On top of a drone, a camera turret of about 0.1 kg rides on an upright tube of 16 mm, and this piece ties the tube to the deck below. From the deck's centre, the M3 holes lie on a 30.5 mm square and the tube stands 6 mm forward; its lower end has a notch 3.05 mm wide and 5.5 mm high in the rear wall, which must fix the cameras' heading. The turret's centre is some 80 mm up and sees 3 g, it has to come off with one tool reaching in from the rear, and a flat stick-on radio antenna, 28 x 8 mm, must also stand upright nearby, clear of metal. Thirty a year are wanted.

At 3 g the turret pulls with 2.9 N, 80 mm up: 0.24 N m, little enough for nylon. Printing in PA12 powder combines collar, key and antenna holder in one piece.

A 39 mm square base, 3 mm thick, takes the four screws. The collar is 22 mm across and 20 mm high. An upright slit and a level one free half of it as a pair of jaws, and a single M3 screw, driven from the rear into a brass insert, closes them on the tube. Below the jaws the bore can't open, so there it is relieved to 16.4 mm and the tube drops in freely.

A round-nosed rib, 3.3 mm wide, stands in the rear of the seat and enters the tube's notch. Powder printing holds some 0.2 mm: a rib of 3 mm might jam, or leave 0.25 mm, which is 2° of heading. At 3.3 mm it prints at least 3.1 mm wide, always more than the notch's 3.05 mm, and each print's rib is filed from above until it just enters the notch. So fitted, the turret goes back at the same heading each time.

The antenna's fin is 1.6 mm thick and 36 mm high, on a strip that reaches out to the side. It holds the antenna 8 mm above the deck.

The part in CadQuery (millimetres):

```python
"""Mast foot. A slit collar, whose screw is reached from the rear, and a fin for the radio's antenna."""

import cadquery as cq

M3_CLEAR = 3.4
M3_INSERT = 4
RIB_W = 3.3  # prints wider than the mast's notch of 3.05, and is filed to fit it
KEY_AT = 4
STACK = 30.5  # the standard 30.5 mm square of drone controllers
FIN_T = 1.6
FIN_W = 10
FIN_H = 36
UPPER_FIN_X = 38
MAST_D = 16
MAST_Y = 6
MAST_PLAY = 0.2
CABLE_BORE = 13
COLLAR_D, COLLAR_H, COLLAR_BASE, COLLAR_BASE_T, COLLAR_SCREW = 22, 20, 39, 3, (14.5, 14)
COLLAR_RELIEF_D, COLLAR_RELIEF_H = MAST_D + 2 * MAST_PLAY, 4  # under its jaws the collar can't open, and stands clear of the mast
BASE = (True, True, False)


def corners(x, y):
    return [(x, y), (-x, y), (-x, -y), (x, -y)]


STACK_HOLES = corners(STACK / 2, STACK / 2)


def mast_key():
    """A round-nosed rib in the mast's seat, both ways from z = 0."""
    return (
        cq.Workplane("XZ", origin=(0, -CABLE_BORE / 2, 0))
        .slot2D(2 * KEY_AT - 1 + RIB_W, RIB_W, 90)
        .extrude(3)
    )


screw_x, screw_z = COLLAR_SCREW
key = mast_key().intersect(cq.Workplane("XY").box(COLLAR_BASE, COLLAR_BASE, COLLAR_H, centered=BASE))

foot = (
    cq.Workplane("XY")
    .box(COLLAR_BASE, COLLAR_BASE, COLLAR_BASE_T, centered=BASE)
    .edges("|Z")
    .fillet(4)
    .faces(">Z")
    .workplane(origin=(0, 0, COLLAR_BASE_T))
    .pushPoints(STACK_HOLES)
    .hole(M3_CLEAR)
)

collar = cq.Workplane("XY", origin=(0, MAST_Y, 0)).circle(COLLAR_D / 2).extrude(COLLAR_H)
jaws_h = 2 * (COLLAR_H - screw_z)
jaws = cq.Workplane("XY", origin=(screw_x - 2, MAST_Y + 1, COLLAR_H - jaws_h)).box(13, 11, jaws_h, centered=BASE)
foot = (
    foot.union(collar)
    .union(jaws)
    .faces(">Z")
    .workplane(origin=(0, MAST_Y, COLLAR_H))
    .hole(CABLE_BORE)
    .faces(">Z")
    .workplane(origin=(0, MAST_Y, COLLAR_H))
    .cskHole(MAST_D, MAST_D + 1.2, 90, depth=COLLAR_H - COLLAR_BASE_T)
)

slit = cq.Workplane("XY", origin=(0, MAST_Y, 6))
foot = foot.cut(slit.box(COLLAR_BASE, 1.5, COLLAR_H - 6, centered=(False, True, False)))
foot = foot.cut(slit.box(COLLAR_D, 2 * COLLAR_D, 1, centered=(False, True, False)))

screw = cq.Workplane("XZ", origin=(screw_x, MAST_Y, screw_z))
foot = foot.cut(screw.circle(M3_CLEAR / 2).extrude(6))
foot = foot.cut(screw.circle(M3_INSERT / 2).extrude(-7))

relief = cq.Workplane("XY", origin=(0, MAST_Y, COLLAR_BASE_T)).circle(COLLAR_RELIEF_D / 2).extrude(COLLAR_RELIEF_H)
foot = foot.cut(relief).union(key.translate((0, MAST_Y, COLLAR_BASE_T)))

for length, height in ((FIN_T, FIN_H), (UPPER_FIN_X + FIN_T - COLLAR_BASE / 2, COLLAR_BASE_T)):
    fin = cq.Workplane("XY", origin=(UPPER_FIN_X + FIN_T - length, 0, 0)).box(
        length, FIN_W, height, centered=(False, True, False)
    )
    foot = foot.union(fin)

result = foot
```
